- Closes the bottom of a dispensing machine's cabinet and ties its lower frame together.
- Datum: the frame's outer front left corner. The frame measures 1480 x 1150 mm outside.
- It lies on the four lower rails, each 30 mm wide, and on three 30 mm bearers that run front to back, centred at x = 520, 1078 and 1350.
- Posts 50 mm square stand in the corners.
- The doors' folded edges reach 18 mm inward from each outside face.
- A tank bench stands on it with two legs 4 mm thick, from x = 1063 to 1425, at y = 240 and 1110. They bring down 1.5 kN together.
- A partition at x = 1063, two light stanchions at x = 130 and 870, y = 220, and a 10 kg drip tray also stand on it.
- Resin and solvent may drip on it.
- Sixty a year, welded in before coating.

Since the bench legs cross two bearers, their 1.5 kN goes straight into the frame. The floor only has to close the cabinet, carry light things and brace the rails, so 1.5 mm DC01 is enough. It weighs about 19 kg; 2 mm would add 6 kg.

The sheet is laser cut flat. Its edges lie 22 mm inside the frame, 4 mm clear of the doors' folds, and still overlap the 30 mm rails by 8 mm for the welds.

Each corner is notched to 51 mm from the outside faces. That leaves 1 mm round the posts, so the sheet drops in after they are welded. It has no folds: the rails hold all four edges, and the bearers divide the span.

The part in build123d (millimetres):

```python
"""Floor."""

from build123d import *

WIDTH, DEPTH = 1480, 1150
POST = 50
THIN = 1.5
PANEL_DEEP = 18
RIGHT = (1, 0, 0)
BACK = (0, 1, 0)
UP = (0, 0, 1)


def outline(points):
    """A closed sketch through (u, v) corners; a third number rounds that corner."""
    with BuildSketch() as sketch:
        with BuildLine():
            Polyline([p[:2] for p in points], close=True)
        make_face()
        for u, v, radius in (p for p in points if len(p) == 3):
            fillet(sketch.vertices().sort_by_distance((u, v, 0))[0], radius)
    return sketch.sketch


def prism(axis, sketch, ends, mode=Mode.ADD):
    """Extrudes a (y, z), (x, z) or (x, y) sketch along x, y or z."""
    plane, way = {"x": (Plane.YZ, RIGHT), "y": (Plane.XZ, BACK), "z": (Plane.XY, UP)}[axis]
    extrude(Pos(Vector(way) * min(ends)) * (plane * sketch), abs(ends[1] - ends[0]), dir=way, mode=mode)


a, b = PANEL_DEEP + 4, POST + 1
half = [(b, a), (WIDTH - b, a), (WIDTH - b, b), (WIDTH - a, b), (WIDTH - a, DEPTH - b), (WIDTH - b, DEPTH - b)]
with BuildPart() as floor:
    prism("z", outline(half + [(WIDTH - x, DEPTH - y) for x, y in half]), (0, THIN))

result = floor.part
```
